Design the large gear that turns the hollow input of a robot's base reducer. Take the input's flange face as datum, up positive. The flange is 118 mm across with six M6 threads on a 104 mm circle. The driving pinion has 36 teeth, module 2, 20 degrees, at 176 mm centre distance; its teeth run from 12 mm below the datum to 8 mm above. A ball bearing, 80 × 100 × 10 mm, steadies the gear from 14 to 24 mm above. A fixed cable sleeve 68 mm across passes up the middle. The chamber is greased and 292 mm across. The gear carries up to 79 N m at about 610 rpm, in both directions. 300 a year.

Centre distance and pinion fix the teeth: 2 × 176 / 2 − 36 = 140. At the pitch radius of 140 mm, 79 N m is only 564 N on the teeth, so a face 16 mm wide is ample. It lies inside the pinion's 20 mm, which leaves room for axial error. The teeth are hobbed in 16MnCr5 and case-hardened against wear.

A recess underneath lets the gear sit down over the flange, with a 118 mm pilot to centre it. It leaves a 7 mm web and a rim 8.5 mm thick under the tooth roots. Nine 52 mm windows take about 1 kg out of the web and keep 13 mm spokes.

The hub rises to a journal of 80.02 mm, a light press for the bearing. Pilot and journal are ground. The 72 mm bore clears the sleeve by 2 mm all round.

The model, in CadQuery:

```python
"""Centre gear. Up is +z, and the input's flange face lies at z = 296."""

import math
import cadquery as cq


def polar(radius, angle):
    return radius * math.cos(math.radians(angle)), radius * math.sin(math.radians(angle))


LEAD_IN = 0.5
GRIP = 0.02
PRESSURE_ANGLE, BACKLASH = 20, 0.12
CENTRE_BEARING = (80, 100, 10)
STEP_TOP = 317
TURRET_WALL = 7
# Module, teeth, low, high and tip diameter
CENTRE_GEAR = (2, 140, 285, 301, 284)
GEAR_LOW, GEAR_HIGH, GEAR_TIP = CENTRE_GEAR[2:]
CEILING = STEP_TOP - TURRET_WALL
GEAR_FLANGE, GEAR_WEB = (118, 296), 302
CENTRE_GEAR_TURNED = (
    [(GEAR_TIP, GEAR_LOW, GEAR_HIGH), (124, GEAR_HIGH, GEAR_WEB), (86, GEAR_WEB, CEILING), (CENTRE_BEARING[0] + GRIP, CEILING, CEILING + CENTRE_BEARING[2])],
    [(258, GEAR_LOW, GEAR_FLANGE[1] - 2), (GEAR_FLANGE[0], GEAR_FLANGE[1] - 2, GEAR_FLANGE[1]), (72, GEAR_FLANGE[1], CEILING + CENTRE_BEARING[2])],
)
# Bolt circle, count and diameter
GEAR_HOLES = (104, 6, 6.6)
GEAR_WINDOWS = (190, 9, 52)


def stepped(steps, inside=False):
    """The (radius, z) line of turned steps, their outer corners chamfered."""
    way, points = (-1 if inside else 1), []
    for k, (d, low, high) in enumerate(steps):
        edge = min(LEAD_IN, (high - low) / 4)
        open_low = k == 0 or way * (d - steps[k - 1][0]) > 0
        open_high = k == len(steps) - 1 or way * (d - steps[k + 1][0]) > 0
        points += [(d / 2 - way * edge, low), (d / 2, low + edge)] if open_low else [(d / 2, low)]
        points += [(d / 2, high - edge), (d / 2 - way * edge, high)] if open_high else [(d / 2, high)]
    return points


def turn(sizes):
    points = stepped(sizes[0]) + stepped(sizes[1], True)[::-1]
    return cq.Workplane("XZ").polyline(points).close().revolve(360, (0, 0), (0, 1))


def drill(body, holes, height):
    """Evenly spaced through holes, the first half a step from +x."""
    circle, count, d = holes
    face = cq.Workplane("XY", origin=(0, 0, height))
    return body.copyWorkplane(face).polarArray(circle / 2, 180 / count, 360, count).hole(d)


def tooth_gaps(gear):
    """Involute gaps, with a tooth on +x."""
    module, teeth, low, high, tip = gear
    pitch_r, angle = module * teeth / 2, math.radians(PRESSURE_ANGLE)
    base_r, root_r, out_r = pitch_r * math.cos(angle), pitch_r - 1.25 * module, tip / 2 + 0.3

    def involute(r):
        a = math.acos(min(base_r / r, 1))
        return math.tan(a) - a

    half_gap = (math.pi * module / 2 + BACKLASH) / (2 * pitch_r) - involute(pitch_r)
    radii = (root_r, (root_r + out_r) / 2, out_r)
    left, right = ([polar(r, side * math.degrees(half_gap + involute(r))) for r in radii] for side in (1, -1))
    gap = (
        cq.Workplane("XY", origin=(0, 0, low))
        .moveTo(*left[0])
        .threePointArc(left[1], left[2])
        .lineTo(*right[2])
        .threePointArc(right[1], right[0])
        .close()
        .extrude(high - low)
        .val()
    )
    return (
        cq.Workplane("XY")
        .polarArray(0, 180 / teeth, 360, teeth)
        .eachpoint(lambda loc: gap.moved(loc))
    )


gear = turn(CENTRE_GEAR_TURNED)
gear = drill(gear, GEAR_HOLES, GEAR_WEB)
gear = drill(gear, GEAR_WINDOWS, GEAR_HIGH)
gear = gear.cut(tooth_gaps(CENTRE_GEAR))

result = gear
```
